When radiators are strapped together for transport, steel is bolted against their painted lifting lugs. One of these goes on each side of the lug to save the paint.

All sizes are from the bolt's axis:
- The bolt is M16, in a 20 mm hole through a lug 50 mm wide.
- On one side a steel washer 50 mm in diameter presses on this part; on the other, a steel strap 50 mm wide.
- The surface of a header pipe lies 35.5 mm away.
- The bolt has a locking nut and is only nipped up, so this part must keep some spring in it.
- It may meet rain and traces of transformer oil.

Yearly quantity: 4,000.

NBR, because it stands the oil as well as rain. A ring of flat sheet is enough, cut with one stroke of a steel-rule die.

At 60 mm in diameter it reaches 5 mm beyond the steel washer and the strap's edges, so neither can touch the paint if it shifts a little. The pipe's surface is still 5.5 mm away from its rim.

The bore is 17 mm, close round the M16 bolt, which keeps the ring centred over the lug's larger hole.

I take 5 mm sheet and tighten it to about 4.3 mm. That 14% squeeze keeps the joint sprung while the locking nut holds its place.

CAD program (FreeCAD, mm):

```python
"""Rubber washer."""

import FreeCAD as App
import Part
from FreeCAD import Vector

PAD_D, PAD_T = 60, 5
WASHER_BORE = 17
diameter = PAD_D
length = PAD_T
bore = WASHER_BORE

stock = Part.makeCylinder(diameter / 2, length)
if bore:
    stock = stock.cut(Part.makeCylinder(bore / 2, length + 2, Vector(0, 0, -1)))

result = stock
Part.show(result)
```
